I need the knuckle end of a bone-shaped dog toy, which is also its wheel. Dogs chew it, and owners pull it off by hand to wash it, so it should go on more easily than it comes off. 100,000 a year.

Measure from the hub's inner end, outward along the axle. The hub is 11.8 mm long with a radius of 14.9. At 2 mm it has a bead of 15.45 radius, 1 mm long on the inner side and 1.4 on the outer. From 5.2 mm its radius is 13.9, with 18 keys, 2.3 mm wide and 14.6 in radius, pointed outward and ending at 11.4. A 4 mm screw head stands 1.6 mm proud of its end.

The floor is 32 mm from the axle. The toy's body ends at −6.85, with a neck of 23 radius running on to −4.35. Beyond it, within the same radius, the core and its catch stand out to −0.6. You may reach 25.2 mm outward. It turns at 1,045 rpm, gets 38 mN·m at stall, and carries 75 N when a dog stands on the toy.

Teeth, floors and a snap fit all ask for something tough and elastic: TPU of 85 Shore A. The outside is a round rolling crown of 32 mm radius that runs out into two lobes with saddles between them, so it reads as a bone and still rolls smoothly.

A solid knuckle would be heavy and would sink as it cooled, so it is an even shell, 2.8 mm thick at the crown. Eight ribs tie it to an inner sleeve and rest on the hub's end face.

The sleeve grips the hub at 14.85 mm radius and must stretch 0.6 mm to pass the bead. The bead's inner side is the steeper, so removal takes more force. I estimate 70 N, and a strong dog can manage that. Its teeth then reach the hub, the small screw and the catch, and no snap that opens by hand will prevent it. So the toy is sold with a warning, printed on the pack and at the head of the leaflet: "Watch your dog at play. Take the toy away once a wheel is off: your dog could bite off small parts and swallow them." This protects only a dog that is watched.

Eighteen pointed keys inside slide between the hub's, whatever the angle. At stall they share 38 / 14.3 = 2.7 N. The mould parts at the crown, and its core is in two. The ring round the sleeve draws first, while the soft shell strips off it; only then has the sleeve room to stretch off the middle.

The model, in CadQuery:

```python
"""Tyre. Of TPU, 85 Shore A: an even shell, tied by ribs to the sleeve that snaps over the hub's bead. The ribs stop on the hub's face.

Z runs outward along the axle, from 6 mm inward of the hub's inner end."""

import math
import cadquery as cq

RIB_DRAFT = 0.5
AXIS_Z = 32  # the wheel axis over the floor; stations (_X) count along the axle from the toy's middle
TYRE_X, CROWN_Z, TYRE_EDGE = 44.6, 14, 1.5
TYRE_ROWS = [(26, 0, 0), (30.2, 6.2, 6.2), (AXIS_Z, CROWN_Z, CROWN_Z), (30.2, 22, 19.2), (25, 28.4, 22.9), (16.5, 31.15, 24.4), (9.5, 29, 23.7), (4.5, 24.4, 22.5), (0.5, 22, 22)]
RIM_WAY, DIMPLE_WAY = (0.9, 1, 1), (-1, -0.08, -0.02)
LOBE_FULLNESS = 0.7
HOLLOW_ROWS = [(23.3, -1, -1), (27.5, 7, 7), (29.2, CROWN_Z, CROWN_Z), (27.7, 20.7, 17.8), (23.4, 26.1, 20.5), (16.5, 28.4, 21.6), (11, 26.7, 21.2), (6, 22.2, 20.3), (0.5, 19.7, 19.7)]
HOLLOW_WAY = (0.4, 1, 1)
SLEEVE_R, SLEEVE_ROOT, TYRE_GRIP = 17.2, 1.7, 0.05
TYRE_RIBS, TYRE_RIB_T, TYRE_RIB_Z, TYRE_RIB_R = 8, 1.4, 9, 7
HUB_X = 50.6
HUB_L = 11.8
HUB_R = 14.9
BEAD_R, BEAD_Z, BEAD_BACK, BEAD_RAMP, HUB_LAND, HUB_STEP = 15.45, 2, 1, 1.4, 4, 1.2  # the bead is steeper behind, so that the tyre goes on more easily than off
KEYS, KEY_W, KEY_POINT, KEY_ROOT_R, KEY_R, KEY_PLAY = 18, 2.3, 2, 13.9, 14.6, 0.1  # pointed on hub and tyre, so that they find each other
HUB_LEAD = 0.4


def slope(angle):
    return math.tan(math.radians(angle))


def knuckle(hollow=False):
    """The tyre's outside, or its hollow: a loft through round rings that rise at the two lobes and fall at the two saddles."""
    rows, way = (HOLLOW_ROWS, HOLLOW_WAY) if hollow else (TYRE_ROWS, RIM_WAY)
    course = cq.Edge.makeSpline(
        [cq.Vector(*row) for row in rows],
        tangents=[cq.Vector(*way).normalized(), cq.Vector(*DIMPLE_WAY).normalized()],
        scale=False,
    )
    rings = []
    for step in range(33):
        radius, lobe, saddle = course.positionAt(step / 32).toTuple()
        points = []
        for k in range(24):
            angle = k * math.pi / 12
            rise = math.sin(angle) ** 2
            rise += LOBE_FULLNESS * radius / AXIS_Z * rise * (1 - rise)
            points.append(cq.Vector(radius * math.cos(angle), radius * math.sin(angle), saddle + (lobe - saddle) * rise))
        rings.append(cq.Wire.assembleEdges([cq.Edge.makeSpline(points, periodic=True, parameters=list(range(25)))]))
    return cq.Workplane(obj=cq.Solid.makeLoft(rings))


def hub_outline(land=HUB_R, end=KEY_ROOT_R):
    """The hub's drum, or its seat in the tyre: a land with the bead, and a narrower end for the keys."""
    tip = end - (HUB_L - HUB_LAND - HUB_STEP) * slope(RIB_DRAFT)
    return (
        cq.Workplane("XZ")
        .polyline([(0, 0), (land, 0), (land, BEAD_Z - BEAD_BACK), (BEAD_R, BEAD_Z), (land, BEAD_Z + BEAD_RAMP), (land, HUB_LAND),
                   (end, HUB_LAND + HUB_STEP), (tip, HUB_L - HUB_LEAD), (tip - HUB_LEAD, HUB_L), (0, HUB_L)])
        .close()
        .revolve(360, (0, 0, 0), (0, 1, 0))
    )


def pointed_keys(inner, outer, root, tip, turn=0):
    """A ring of keys between two radii, which run from root to a point at tip."""
    shoulder = tip - math.copysign(KEY_POINT, tip - root)
    half = KEY_W / 2 - abs(shoulder - root) * slope(RIB_DRAFT)
    key = (
        cq.Workplane("YZ")
        .workplane(offset=inner - 1)
        .polyline([(-KEY_W / 2, root), (KEY_W / 2, root), (half, shoulder), (0, tip), (-half, shoulder)])
        .close()
        .extrude(outer - inner + 1)
        .val()
    )
    draft = HUB_L * slope(RIB_DRAFT) / 2
    return (
        cq.Workplane("XY")
        .polarArray(0, turn, 360, KEYS)
        .eachpoint(lambda loc: key.moved(loc), combine=True)
        .intersect(cq.Workplane(obj=cq.Solid.makeCone(outer + draft, outer - draft, HUB_L + 1)))
        .cut(cq.Workplane(obj=cq.Solid.makeCone(inner + draft, inner - draft, HUB_L + 1)))
    )


seat = HUB_X - TYRE_X
spread = AXIS_Z * slope(RIB_DRAFT)

# the ribs are drawn at their wide outer end and narrow inward
ribs = (
    cq.Workplane(cq.Plane(origin=(0, 0, TYRE_RIB_Z + AXIS_Z), xDir=(1, 0, 0), normal=(0, 0, -1)))
    .polarArray(TYRE_RIB_R - spread, 180 / TYRE_RIBS, 360, TYRE_RIBS)
    .rect(AXIS_Z, TYRE_RIB_T + 2 * spread, centered=(False, True))
    .extrude(AXIS_Z, taper=RIB_DRAFT)
)
bore = cq.Workplane("XY", origin=(0, 0, seat + HUB_L)).circle(SLEEVE_R - SLEEVE_ROOT).extrude(AXIS_Z)
lead = cq.Workplane(obj=cq.Solid.makeCone(HUB_R + HUB_LEAD, HUB_R - 2 * HUB_LEAD, 3 * HUB_LEAD))
keys = pointed_keys(KEY_ROOT_R + KEY_PLAY, HUB_R + 1, HUB_L, HUB_LAND + HUB_STEP, 180 / KEYS)

sleeve = (
    cq.Workplane(obj=cq.Solid.makeCone(SLEEVE_R, SLEEVE_R + spread, AXIS_Z))
    .translate((0, 0, seat))
    .cut(bore)
    .union(ribs)
    .cut(hub_outline(HUB_R - TYRE_GRIP, KEY_R + KEY_PLAY).translate((0, 0, seat)))
    .cut(lead.translate((0, 0, seat)))
    .union(keys.translate((0, 0, seat)))
)
hollow = knuckle(hollow=True).cut(sleeve)
tyre = knuckle().edges("<Z").fillet(TYRE_EDGE).cut(hollow)

result = tyre
```
